This housing fixes itself without tools in a 92 x 92 mm (+0.5/0) cut-out in 1 to 3 mm cabinet sheet and carries fan, filter mat and cover; it must be V-0, drain outward and keep a 12 mm finger off the blades. From the fan's axis and the sheet's outer face, the 90 mm fan starts 15.5 mm inside, on four 4 x 12 mm thread-forming screws at 82.5 mm square through 4 mm ears; the mat, 82.5 mm square, is pressed to 9 mm, ending 5.5 mm outside; a foam bead 6 mm high, on a 95.5 mm square, needs 25 to 50% squeeze. The cover turns 95° in 4.7 mm bearings 54.25 mm down, 5.7 mm out, from 52.5 mm sideways, with hooks for pins at 48 mm and, to slow its fall, brake tabs 4 mm wide from 46.2 mm sideways, their undersides 49.05 mm down, that rub on a cam; its latch tooth, 3.6 mm wide, rises to 42.6 mm, 12 mm out; 100,000 a year.

Tool-free fixing, a V-0 rating and this volume point to one injection moulding in PC-ABS V0, whose walls can also be the springs. Eight wings, 1.5 mm thick, reach 1.5 mm behind the sheet. Those at top and bottom catch at 2.3 mm, those at the sides at 3.5 mm. With the bead's seat 3 mm out, the foam is squeezed 28% on 1 mm sheet and 42% on 3 mm; four posts stop it at 50%.

The tray is 81 mm square, so it nips the mat by about 0.75 mm an edge, along the floor only near the grid. Its grid has openings of 10.2 x 9.3 mm, too small for the finger. The lowest 7 mm of the grid is closed as a weir, and the floor falls 10° outward to drain. Tapered bosses, 8.4 mm across at the fan's face, take 8 mm of each fan screw.

Ribbed knees carry 4.5 mm pivots, whose inner stubs serve the hooks. The keeper's eye is 4.8 mm wide, 0.6 mm clear of the tooth on each side.

The part in FreeCAD (millimetres):

```python
"""Filter box."""

import FreeCAD as App
import Part
from FreeCAD import Vector
from math import cos, radians, sin, tan

DRAFT, RIB_DRAFT, PLAY, EDGE_R = 1, 0.5, 0.2, 0.3
SLOPE = tan(radians(DRAFT))
SIDES = (1, -1)
X, Z = Vector(1, 0, 0), Vector(0, 0, 1)
HALF, WALL = 116.5 / 2, 1.6
SKIRT_Z = 1.7
BACK_Z, FLOOR_Z = 5.5, 7.7  # on the grille (the cover): rear edge of its vanes and floor of the slots between them
RIDGE_Z = 14.7
HEEL_R = 4
HINGE_Y, HINGE_Z = HEEL_R - HALF, SKIRT_Z + HEEL_R
PIVOT_D, PIVOT_L, STUB_L, BEARING_D, OPEN = 4.5, 3.6, 1.1, 4.7, 95
KNEE_X, KNEE_L, KNEE_T, KNEE_Z, GUSSET_Y = 48.7, 50, 2, 10.2, (-45.9, -40.8)
HOOK_T = 1.2
STOP_T = 1.6
CAM_R = 5.6
CAM_W = 2.2
CAM_LIFT = 0.4
CAM_RAMP = 1
HOOK_X = KNEE_X - STUB_L - PLAY
BRAKE_X, BRAKE_Y = HOOK_X - HOOK_T, HINGE_Y + CAM_R - CAM_LIFT
KEEPER_W, KEEPER_Y, KEEPER_T, KEEPER_Z, LEAD_IN = 10.6, 41.3, 2, 14.6, 0.8
TOOTH_W = 3.6
TOOTH_Z = 12
EYE_W, EYE_Z0, EYE_Z1 = TOOTH_W + 1.2, FLOOR_Z + PLAY, TOOTH_Z + PLAY  # the mat takes up the tooth's play in the eye
CUTOUT = 92  # the square trade cut-out for filter fans, +0.5/0
FLANGE, FLANGE_R, FLANGE_Z0, FLANGE_Z1 = 105 / 2, 3, 3, 4.8
TRAY, TRAY_T, TRAY_R = 81, 1.8, 1
MAT_T, GRID_T, GRID_BAR, GRID_CELLS = 10, 2, 1.4, 7
MAT_SQUEEZE = 1
WEIR_H, FALL = 7, 10  # the weir holds back 70 Pa of water, more than the fan sucks; the floor falls outward
GRID_Z, FIT, TRAY_OUT = BACK_Z - MAT_T + MAT_SQUEEZE, CUTOUT / 2 - PLAY, TRAY / 2 + TRAY_T
HOOD_X, BAY_X, BAY_Y, RIB_X, HOOD_RAMP = 21, 18, 43.7, 17, 1.2
WING_T, WING_KINK, WING_X, WING_CATCH, WING_TIP, WING_R = 1.5, 25, 37.5, 1.5, 2.5, 1.2
WING_GAPS = (2.3, 3.5)  # behind the wall's face: top and bottom for painted sheet of 1 to 2, left and right to 3
BOSS_D, PILOT_D, PILOT_L, CORE_PIN, CORE_PITCH = 9, 3.4, 10, 2.6, 84.6
POST_Y, POST_Z, POST_D, POST_HOLE, POST_SINK = 43.5, 8.2, 7, 3.2, 5.7  # take countersunk ST2.9 screws in walls over 3
REST_X, REST_Y, REST_W, OVERTRAVEL = 19, 47, 3, 0.3  # the grille goes past shut for the latch to snap
GASKET_W = 3.5
FAN = 90
FAN_PITCH = 82.5
FAN_Z = -15.5
CORNERS = [(i * FAN_PITCH / 2, j * FAN_PITCH / 2) for i in SIDES for j in SIDES]


def drafted(points, z0, z1, draft=DRAFT, radii={}):
    """A profile (x, y) at z0, extruded up or down to z1 and narrowing on the way.

    The points run counterclockwise. radii rounds square corners, given by
    their index; a radius is negative in a hollow corner.
    """
    rise, inset = Vector(0, 0, z1 - z0), abs(z1 - z0) * tan(radians(draft))
    points = [Vector(x, y, z0) for x, y in points]
    slants, faces = [], []
    for i, point in enumerate(points):
        following = points[(i + 1) % len(points)]
        before = Z.cross(point - points[i - 1]).normalize()
        after = Z.cross(following - point).normalize()
        mitre = (before + after) * (1 / (1 + before.dot(after)))
        radius = radii.get(i, 0)
        if radius:
            centre = point + mitre * radius
            slants.append([(centre - n * radius, centre - n * (radius - inset) + rise) for n in (before, after)])
            faces.append(Part.makeLine(*slants[-1][0]).revolve(centre, Z, 90 if radius > 0 else -90))
        else:
            slants.append([(point, point + mitre * inset + rise)])
    for i in range(len(points)):
        (a, b), (c, d) = slants[i - 1][-1], slants[i][0]
        faces.append(Part.Face(Part.makePolygon([a, c, d, b, a])))
    ends = []
    for z in (z0, z1):
        edges = [e for face in faces for e in face.Edges if abs(e.CenterOfMass.z - z) < 1e-5]
        ends.append(Part.Face(Part.Wire(Part.sortEdges(edges)[0])))
    shell = Part.makeCompound(faces + ends)
    shell.sewShape()
    return Part.makeSolid(shell)


def pad(width, y0, y1, z0, z1, x=0, draft=DRAFT, radius=0):
    """A drafted block or pocket."""
    x0, x1 = x - width / 2, x + width / 2
    return drafted([(x0, y0), (x1, y0), (x1, y1), (x0, y1)], z0, z1, draft, {i: radius for i in range(4)})


def across(points, x0, x1):
    """A section (y, z), extruded from x0 to x1."""
    corners = [Vector(x0, y, z) for y, z in points]
    return Part.Face(Part.makePolygon(corners + corners[:1])).extrude(Vector(x1 - x0, 0, 0))


def upright(points, y0, y1):
    """A section (x, z), extruded from y0 up to y1."""
    corners = [Vector(x, y0, z) for x, z in points]
    return Part.Face(Part.makePolygon(corners + corners[:1])).extrude(Vector(0, y1 - y0, 0))


def hinge_point(up, out, angle=0):
    """A point (y, z) given from the hinge's axis, and turned with the grille by angle."""
    c, s = cos(radians(angle)), sin(radians(angle))
    return HINGE_Y + up * c - out * s, HINGE_Z + out * c + up * s


def tray_floor(y, z, width):
    """The wedge by which the tray's floor falls from y at the grid, out to z."""
    foot = y - (z - GRID_Z) * tan(radians(FALL))
    return across([(y, GRID_Z), (y + 1, GRID_Z), (y + 1, z), (foot, z)], -width / 2, width / 2)


def fan_bosses():
    """From the fan's face out to the flange; they also centre the box's corners in the cut-out."""
    height = FLANGE_Z0 - FAN_Z
    return [Part.makeCone(BOSS_D / 2 - SLOPE * height, BOSS_D / 2, height, Vector(x, y, FAN_Z)) for x, y in CORNERS]


def hood(gap):
    """Shuts on the fan's face and carries two snap wings, whose whole front edges bear behind the sheet."""
    under, tip = FIT - WING_T, CUTOUT / 2 + WING_CATCH
    plan = [(HOOD_X, TRAY_OUT - 1), (HOOD_X, under), (WING_KINK, under), (WING_X, tip - WING_T),
            (WING_X, tip), (WING_KINK, FIT)]
    plan += [(-x, y) for x, y in plan[::-1]]
    slant = [(WING_X, 0), (WING_X, -gap - WING_TIP), (HOOD_X + PLAY, FAN_Z)]
    part = drafted(plan, -gap, FAN_Z, RIB_DRAFT, {1: -WING_R, 10: -WING_R})
    # Lead-ins for the cut edge: the wings' slanted backs, and a ramp up from the fan's side
    part = part.common(upright(slant + [(-x, z) for x, z in slant[::-1]], 0, HALF))
    part = part.cut(across([(FAN / 2, FAN_Z), (FIT, FAN_Z), (FIT, FAN_Z + HOOD_RAMP)], -HALF, HALF))
    # centring ribs
    ribs = [pad(GRID_BAR, TRAY_OUT - 1, FIT, -gap, FLANGE_Z0, x=x, draft=0) for x in (-RIB_X, RIB_X)]
    return part.fuse(ribs).removeSplitter()


def parted(x0, x1, y0=-HALF, y1=0):
    """A slab with draft both ways from the flange's back."""
    back, front = (pad(x1 - x0, y0, y1, FLANGE_Z0, z, x=(x0 + x1) / 2) for z in (0, RIDGE_Z))
    return back.fuse(front)


def knee():
    """Carries the pivot and its inner stub, the cam that brakes the grille's fall, and the square stop."""
    r, rib_x, cam_end = PIVOT_D / 2, FLANGE - KNEE_T, STOP_T + PLAY - BEARING_D / 2
    stop = [hinge_point(-BEARING_D / 2, out, OPEN) for out in (r + PLAY, HEEL_R)]
    foot = [(HINGE_Y, HINGE_Z), hinge_point(-r, 0), *stop, (stop[1][0], 0), (BRAKE_Y + 1, 0), (BRAKE_Y + 1, FLANGE_Z1)]
    rib = [(HINGE_Y, 0), (-POST_Y, 0), (-POST_Y, FLANGE_Z1), (HINGE_Y + KNEE_L, FLANGE_Z1), (2 * POST_D - POST_Y, POST_Z),
           (-POST_Y - KNEE_T, POST_Z), (BRAKE_Y + 1, KNEE_Z), (HINGE_Y + PLAY, KNEE_Z)]
    gusset = [(TRAY_OUT, FLANGE_Z1), (TRAY_OUT + WALL, POST_Z), (FLANGE, POST_Z), (FLANGE, FLANGE_Z1)]
    # The cam is flat on top, so the brake is slack while the grille is shut; a ramp ends it.
    ramp = [(cam_end, CAM_R - CAM_LIFT - 2 * PLAY), (cam_end + CAM_RAMP, CAM_R), (cam_end, CAM_R)]
    cam = Part.makeCylinder(CAM_R, FLANGE, Vector(0, HINGE_Y, HINGE_Z), X)
    cam = cam.cut(across([(HINGE_Y + y, HINGE_Z + z) for y, z in ramp], 0, FLANGE))
    cam = cam.common(pad(CAM_W, HINGE_Y + cam_end, BRAKE_Y, FLANGE_Z0, RIDGE_Z, x=KNEE_X + CAM_W / 2))
    part = cam.fuse(across(foot, 0, HALF).common(parted(KNEE_X, FLANGE)))
    # A rib up the flange and two gussets to the fan's boss bear the open grille's leverage.
    part = part.fuse(across(rib, 0, HALF).common(parted(rib_x, FLANGE)))
    part = part.fuse([upright(gusset, -HALF, 0).common(parted(0, FLANGE - 1, y, y + KNEE_T)) for y in GUSSET_Y])
    pivot = Part.makeCylinder(r, STUB_L + FLANGE - KNEE_X + PIVOT_L, Vector(KNEE_X - STUB_L, HINGE_Y, HINGE_Z), X)
    pivot = pivot.makeChamfer(EDGE_R, [max(pivot.Edges, key=lambda e: e.CenterOfMass.x)])
    return part.removeSplitter().fuse(pivot).removeSplitter()


def box_side():
    """The knee, two posts that limit the gasket's squeeze, and a rest for the shut grille."""
    posts = []
    for side in SIDES:
        for z in (0, POST_Z):
            height = abs(z - FLANGE_Z0)
            posts.append(Part.makeCone(POST_D / 2, POST_D / 2 - SLOPE * height, height,
                                       Vector(FLANGE, side * POST_Y, FLANGE_Z0), Vector(0, 0, z - FLANGE_Z0)))
    part = posts[0].fuse(posts[1:])
    part = part.cut(pad(CUTOUT + 2 * (GASKET_W + PLAY), -HALF, HALF, 0, FLANGE_Z0))
    rest = pad(REST_W, REST_Y, REST_Y + REST_W, FLANGE_Z1, BACK_Z - OVERTRAVEL, x=REST_X)
    return part.fuse([knee(), rest]).removeSplitter()


side, plenum_z = box_side(), GRID_Z - GRID_T
cell_w, cell_h = TRAY / GRID_CELLS, (TRAY - WEIR_H + GRID_BAR / 2) / GRID_CELLS
bay = [(WALL - HOOD_X, TRAY / 2 - 0.5), (HOOD_X - WALL, TRAY / 2 - 0.5), (BAY_X, BAY_Y), (-BAY_X, BAY_Y)]

box = Part.makeBox(2 * FLANGE, 2 * FLANGE, FLANGE_Z1 - FLANGE_Z0, Vector(-FLANGE, -FLANGE, FLANGE_Z0))
box = box.makeFillet(FLANGE_R, [e for e in box.Edges if e.CenterOfMass.y > 1 and e.BoundBox.ZLength > 1])
for x in (-BRAKE_X, BRAKE_X):  # room for the grille's hooks
    box = box.cut(pad(2 * (KNEE_X - BRAKE_X), -HALF, -CUTOUT / 2 - GASKET_W - PLAY, 0, BACK_Z, x=x, draft=0))
box = box.fuse([
    pad(2 * TRAY_OUT, -TRAY_OUT, TRAY_OUT, FLANGE_Z0, FAN_Z, radius=TRAY_R + TRAY_T),
    tray_floor(PLAY - TRAY_OUT, FLANGE_Z0, FAN_PITCH),
])
box = box.fuse([side, side.mirror(Vector(), X)]).removeSplitter()
for gap, angle in zip(WING_GAPS, (0, 90)):
    box = box.fuse([hood(gap).rotated(Vector(), Z, angle + turn) for turn in (0, 180)])
box = box.removeSplitter()

# Tray for the mat, which drains to the front, and plenum with four bays that follow the fan's mouth
tray = pad(TRAY, -TRAY / 2, TRAY / 2, FLANGE_Z1, GRID_Z, radius=TRAY_R)
drain = tray_floor(-TRAY / 2, FLANGE_Z1, 2 * WING_X)
box = box.cut(pad(TRAY, -TRAY / 2, TRAY / 2, FAN_Z, plenum_z, radius=TRAY_R))
box = box.cut([drafted(bay, FAN_Z, plenum_z).rotated(Vector(), Z, angle) for angle in range(0, 360, 90)])

# Grid between them; its foot stays shut as a weir.
cells = []
for i in range(GRID_CELLS):
    for j in range(GRID_CELLS):
        x, y = (i + 0.5) * cell_w - TRAY / 2, TRAY / 2 - j * cell_h
        cells.append(pad(cell_w - GRID_BAR, y - cell_h + GRID_BAR / 2, y - GRID_BAR / 2, plenum_z, GRID_Z, x=x))
box = box.cut(cells)

# The bosses are whole behind the grid, and cored from the front beside the tray.
box = box.fuse(fan_bosses()).removeSplitter()
box = box.cut(tray).cut(drain)
core_l = POST_Z - GRID_Z
holes = [Part.makeCone(CORE_PIN / 2, CORE_PIN / 2 + core_l * tan(radians(RIB_DRAFT)), core_l,
                       Vector(i * CORE_PITCH / 2, j * CORE_PITCH / 2, GRID_Z)) for i in SIDES for j in SIDES]
holes += [Part.makeCone(PILOT_D / 2, PILOT_D / 2 - SLOPE * PILOT_L / 2, PILOT_L, Vector(x, y, FAN_Z)) for x, y in CORNERS]
box = box.cut(holes)
for i in SIDES:
    for j in SIDES:
        x, y, sink = i * FLANGE, j * POST_Y, POST_SINK / 2
        box = box.cut(Part.makeCone(0, sink, sink, Vector(x, y, POST_Z - sink)))
        box = box.cut(Part.makeCylinder(sink, sink, Vector(x, y, POST_Z)))  # room for the screw's head beside the rib
        box = box.cut(Part.makeCone(POST_HOLE / 2, POST_HOLE / 2 + SLOPE * POST_Z, POST_Z, Vector(x, y, 0)))

# Keeper with an eye for the latch's tooth
keeper = pad(KEEPER_W, KEEPER_Y, KEEPER_Y + KEEPER_T, FLANGE_Z1, KEEPER_Z, draft=RIB_DRAFT)
top = [e for e in keeper.Edges if e.CenterOfMass.z > KEEPER_Z - 0.1]
keeper = keeper.makeChamfer(LEAD_IN, [min(top, key=lambda e: e.CenterOfMass.y)])
keeper = keeper.cut(pad(EYE_W, KEEPER_Y, HALF, EYE_Z0, EYE_Z1, draft=0))

result = box.fuse(keeper).removeSplitter()
Part.show(result)
```
